- Clamps a wheel onto the hub of a small research car. It is undone often, with a 17 mm wheel spanner that every workshop of this hobby size has.
- The hub ends in an M12 x 1 thread. From the face on which the nut sits, the thread reaches 7 mm outward.
- That face is a serrated spring washer, 13 mm inside and 18 mm outside, on a plastic wheel.
- The washer lies in a round recess about 24 mm across.
- Clamping force up to 2 kN. Driving torque goes through the hub's hexagon, not through the nut.
- Dry indoor use; light, since it turns with the wheel.
- 400 a year, four to a car.

The spanner fixes 17 mm across the flats. That covers all but the rim of the 18 mm washer, and the corners, 19.6 mm across, turn freely in the recess.

The nut is 6.5 mm thick. It uses about six turns of the fine thread and stops 0.5 mm short of the hub's end. With about half the thread's cylinder carrying, 2 kN shears 2000 / (3.14 x 12 x 6.5 / 2) = 16 MPa. Strength would allow a softer alloy; I choose 7075-T6 for its hardness, because the flats meet a spanner at every wheel change.

Blanks are sawn, the hexagon is milled, and the lathe makes the thread and the outer chamfer. That chamfer helps the spanner find the flats. The inner face stays flat for the washer's teeth, which do the locking, so the nut needs no insert of its own. It is tumbled and anodised.

The model, in CadQuery:

```python
"""Wheel nut."""

import math

import cadquery as cq

HEX_AF = 17
HEX_THREAD = 12
NUT_T = 6.5
NUT_CHAMFER = ((HEX_AF / 2 - 0.3, NUT_T), (HEX_AF / 2 + 1.6, NUT_T - 1.1))


def turn(corners):
    """Revolves a half section of (radius, z) about z."""
    return cq.Workplane("XZ").polyline(corners).close().revolve(360, (0, 0), (0, 1))


nut = (
    cq.Workplane("XY")
    .polygon(6, HEX_AF / math.cos(math.radians(30)))
    .extrude(NUT_T)
    .intersect(
        turn([(HEX_THREAD / 2, 0), (NUT_CHAMFER[1][0], 0), *NUT_CHAMFER[::-1], (HEX_THREAD / 2, NUT_T)])
    )
)

result = nut
```
